A soft finger hangs under a slotted arm and can be slid along it. This piece guides it, closes its air chamber and holds its air fitting. Datum: the fitting's axis at the arm's top face, z = 0, x along the arm.

- Arm: 5 mm thick, 32 mm wide, slot 19.1 mm wide.
- Clamp plate on top: four M2.5 screws at x = ±9.5, y = ±7.25, reaching z = -4.5.
- Steel block under the arm: 25 mm wide, 3.42 mm thick, from x = 12.9 outward. It must not turn; its screw reaches z = -8.
- Finger holder: top face at z = -12.5, 35 by 59 mm, M3 threads at x = ±14.4, y = ±23.
- Finger mouth: x = -4.8 to 5.6, y = ±17.7. Its wall needs backing from inside; outside it has 0.1 mm of play all round in the holder.
- Finger lip, round the mouth: x = -12.5 to 10.5, y = ±23.5, 3.8 mm thick. It lies in a seat in the holder and stands 0.6 mm above the holder's top face; pressed down level with that face, it seals.
- Fitting: M5 thread 4 mm long, body 10 mm across; 17.5 mm high, its top no more than 10 mm above the arm.
- Air -70 to +100 kPa; root bending 0.9 N m.
- 800 a year.

Guide, port and seal meet in one piece, so no joint between them can leak. It is milled from 6061-T6 bar in two set-ups: guide, port and threads from above, the spigot from below.

The guide is 25 by 19 mm, with 0.1 mm of play in the slot, and ends level with the arm's top. The crown below it stays 0.2 mm off the arm, so the piece slides freely until it is locked.

The fitting is sunk 11.5 mm deep in a 10.4 mm hole, which brings its top down to 6 mm above the arm. The M5 hole runs on through the spigot into the finger. The spigot is 8 mm long and 0.1 mm larger all round than the mouth, which just takes up the finger's play in its holder: it backs the wall but hardly squeezes it. The seal is made by the flat underside, which presses the lip down by 0.6 mm, 16% of its thickness.

A notch, 3.6 mm deep and 25.6 mm wide, keeps the steel block from turning. At the corners the body drops to a 2 mm flange, where the M3 heads sit beside the arm.

The model, in build123d:

```python
"""Cap."""

from build123d import *

DOWN = (Align.CENTER, Align.CENTER, Align.MAX)
EDGE = 0.3  # broken edges
LEAD_IN = 0.5
CLEAR = {2.5: 2.9, 3: 3.4, 4: 4.5, 5: 5.5, 6: 6.6}  # clearance holes
PITCH = {2.5: 0.45, 3: 0.5, 4: 0.7, 5: 0.8, 6: 1, 8: 1.25}
PLATE_T = 5
ARM_W = 32
PAD_X = -10  # the finger's inner face, from its air port
SLIDE_PLAY = 0.2
BASE_H, BASE_W, BASE_X = 21, 59, 17.5
BASE_END_W, BASE_FLAT, BASE_CORNER_R = 50, (-13.5, 5), 3
CAP_H, CAP_FLANGE_T = 7.5, 2
CROWN_Z, SEAM_Z, ROOT_Z = -PLATE_T - SLIDE_PLAY, -PLATE_T - CAP_H, -PLATE_T - BASE_H
CORNER_SCREW = 3
CORNER_SCREWS = [(x, y) for x in (-14.4, 14.4) for y in (-23, 23)]
CROWN_X, CROWN_W, WING_X, WING_W, WING_DROP, CROWN_R, CROWN_EDGE_R = 17, 35, 11.2, 55, 2.3, 3.3, 1.5
GUIDE_L, GUIDE_W, GUIDE_R = 25, 19, 3.3
CLAMP_SCREW = 2.5
CLAMP_SCREWS = [(x, y) for x in (-9.5, 9.5) for y in (-7.25, 7.25)]
BLOCK_W = 25
BLOCK_R = 2
BLOCK_PLAY, NOTCH_DEPTH = 0.3, 3.6
NOTCH_X = GUIDE_L / 2 + 0.1
SPIGOT_H, SPIGOT_GRIP, GUIDE_TAP_DEPTH = 8, 0.1, 6
PAD_T = 4
PAD_STEP = 1.2
WALL, SIDE_WALL, CHAMBER_R = 2, 2.8, 1.5  # the finger's walls, and the corner radius of its mouth at the pad
ROOT = (16.4, 41, 7)
PORT_H = 15
PORT_THREAD = 5
PORT_HOLE = 10.4
PORT_TOP = 6
RELEASE_H = 2.5
PORT_SEAT_Z = PORT_TOP - RELEASE_H - PORT_H


def on_pad(s, h=0):
    """The point (x, z) that lies s down the finger's pad and h behind its face."""
    return Vector(PAD_X + PAD_STEP + h, ROOT_Z - s)


def d_outline(x0, x1, width, pad_r, back_r):
    """The finger's section: small corners at the pad, round ones at the back."""
    with BuildSketch(mode=Mode.PRIVATE) as outline:
        with Locations(((x0 + x1) / 2, 0)):
            Rectangle(x1 - x0, width)
        fillet(outline.vertices().group_by(Axis.X)[-1], back_r)
        if pad_r:
            fillet(outline.vertices().group_by(Axis.X)[0], pad_r)
    return outline.sketch


def mouth_outline(out=0):
    height, width, corner = ROOT
    return d_outline(on_pad(0, PAD_T).X - out, on_pad(0, height - WALL).X + out, width - 2 * SIDE_WALL + 2 * out, CHAMBER_R + out, corner - WALL + out)


def both_sides(half):
    """The corners of an outline that is symmetric about x, from those on its +y side."""
    return [*half, *((x, -y) for x, y in half[::-1] if y)]


def rounded(corners, radius):
    with BuildSketch(mode=Mode.PRIVATE) as outline:
        Polygon(*corners, align=None)
        fillet(outline.vertices(), radius)
    return outline.sketch


def level(part, z):
    """The flat faces at that height."""
    return part.faces().filter_by(Plane.XY).filter_by(lambda face: abs(face.center().Z - z) < 1e-4)


def tapped(size, depth):
    """A blind tapped hole: the thread, and the core hole under it."""
    Hole(size / 2, depth)
    Hole((size - PITCH[size]) / 2, depth + 3 * PITCH[size])


def base_outline():
    return rounded(both_sides([(BASE_X, BASE_END_W / 2), (BASE_FLAT[1], BASE_W / 2), (BASE_FLAT[0], BASE_W / 2), (-BASE_X, BASE_END_W / 2)]), BASE_CORNER_R)


def crown_outline():
    """The cap's raised part, with its corners cleared for the screw heads."""
    with BuildSketch(mode=Mode.PRIVATE) as crown:
        Rectangle(2 * CROWN_X, CROWN_W)
        Rectangle(2 * WING_X, WING_W)
        inner = crown.vertices().filter_by(lambda v: abs(v.X) < CROWN_X and abs(v.Y) < WING_W / 2)
        outer = crown.vertices() - inner
        fillet(inner, CROWN_R)
        fillet(outer, CROWN_EDGE_R)
    return crown.sketch


def notch_outline():
    return rounded(both_sides([(2 * BASE_X, BLOCK_W / 2 + BLOCK_PLAY), (NOTCH_X, BLOCK_W / 2 + BLOCK_PLAY)]), BLOCK_R + BLOCK_PLAY)


flange_z = SEAM_Z + CAP_FLANGE_T
with BuildPart() as cap:
    extrude(Plane.XY.offset(flange_z) * crown_outline(), CROWN_Z - flange_z)
    with BuildSketch(Plane.YZ):
        Polygon((WING_W / 2 + 1, CROWN_Z - WING_DROP), (WING_W / 2 + 1, 0), (ARM_W / 2, CROWN_Z), align=None)  # the wings slope away beside the arm
        mirror(about=Plane.YZ)
    extrude(amount=2 * BASE_X, both=True, mode=Mode.SUBTRACT)
    extrude(Plane.XY.offset(SEAM_Z) * base_outline(), CAP_FLANGE_T)
    chamfer(level(cap, SEAM_Z).edges(), EDGE)
    extrude(Plane.XY.offset(CROWN_Z) * notch_outline(), -NOTCH_DEPTH, mode=Mode.SUBTRACT)  # keeps the fastening block from turning
    with BuildSketch():
        RectangleRounded(GUIDE_L, GUIDE_W, GUIDE_R)  # runs in the slot and carries the clamp plate
    extrude(amount=CROWN_Z)
    extrude(Plane.XY.offset(SEAM_Z) * mouth_outline(SPIGOT_GRIP), -SPIGOT_H)  # backs the finger's neck
    chamfer(level(cap, SEAM_Z - SPIGOT_H).edges(), LEAD_IN)
    CounterBoreHole(PORT_THREAD / 2, PORT_HOLE / 2, -PORT_SEAT_Z)
    chamfer(level(cap, 0).edges(), EDGE)
    with Locations(*CLAMP_SCREWS):
        tapped(CLAMP_SCREW, GUIDE_TAP_DEPTH)
    with Locations(*CORNER_SCREWS):
        Cylinder(CLEAR[CORNER_SCREW] / 2, BASE_H, align=DOWN, mode=Mode.SUBTRACT)

result = cap.part
```
